This wheel keeps the main drive chain of a cable stripper taut, pressing on its lower run from outside. Going forward that run is slack. In reverse it pulls 185 / 0.1153 = 1.6 kN and bends by 42 degrees over the wheel, which makes 1.6 x 2 sin 21° = 1.15 kN.

The wheel carries two sealed 6205 bearings, 52 mm outside and 15 mm wide each, side by side on a fixed axle. Take the inboard face of the first as datum. The chain's middle plane lies at 15 mm, and a sheet wall stands 10 mm inboard.

The chain is 08B-2: rollers of 8.51 mm in rows 13.92 mm apart, 7.8 mm between inner plates, plates 11.8 mm high, pitch 12.7 mm. It runs at 15 x 0.0127 x 382 = 73 m/min and is oiled weekly. Bearings must be replaceable. Yearly need: 500.

The outer rings turn with the wheel, so a loose fit would let them creep. I bore the seat to 51.98 mm, a light press fit. A 5 mm lip with a 45 mm bore stops the first bearing, and a circlip in a 55 mm groove holds the second. With the circlip out, both can be pressed out and renewed. 

Two ribs, 70 mm in diameter and 6 mm wide, carry the chain by its rollers. They lie evenly about the joint between the bearings, so both share the load. The rim beside them is 65 mm: with two pins on the ribs the plates dip to 32.8 mm from the axis, just outside its 32.5 mm radius.

That leaves 6.5 mm of wall over the bearings. As the run is slack in normal work, C45 needs no hardening. Rim, ribs and seat are turned from tube in one chucking, so they run true.

CAD program (FreeCAD, mm):

```python
"""Idler. Its two bearings lie from z = 0, between the lip and a circlip."""

import FreeCAD as App
import Part
from FreeCAD import Vector

SMALL_CHAMFER = 0.5
BLOCK_LIP_D = 45
BEARING_W = 15
CHAIN_ROWS = 13.92
IDLER_D, IDLER_RIM_D, IDLER_RIB_W, IDLER_W, IDLER_LIP = 70, 65, 6, 42, 5  # the chain's rollers run on its two ribs
IDLER_BORE = 51.98  # N7: here the outer rings turn
BORE_CLIP_GROOVE, BORE_CLIP_SLOT = 55, 2.15  # DIN 472 52 x 2
SIDES = (-1, 1)

bottom, top = -IDLER_LIP, IDLER_W - IDLER_LIP

idler = Part.makeCylinder(IDLER_RIM_D / 2, IDLER_W, Vector(0, 0, bottom))
ribs = [
    Part.makeCylinder(IDLER_D / 2, IDLER_RIB_W, Vector(0, 0, BEARING_W + (s * CHAIN_ROWS - IDLER_RIB_W) / 2))
    for s in SIDES
]
idler = idler.multiFuse(ribs).removeSplitter()
idler = idler.cut(Part.makeCylinder(BLOCK_LIP_D / 2, IDLER_W, Vector(0, 0, bottom)))
idler = idler.cut(Part.makeCylinder(IDLER_BORE / 2, IDLER_W))  # housing seat 6205

rims = [e for e in idler.Edges if min(abs(e.CenterOfMass.z - z) for z in (bottom, top)) < 1e-4]
idler = idler.makeChamfer(SMALL_CHAMFER, rims)

idler = idler.cut(Part.makeCylinder(BORE_CLIP_GROOVE / 2, BORE_CLIP_SLOT, Vector(0, 0, 2 * BEARING_W)))

result = idler
Part.show(result)
```
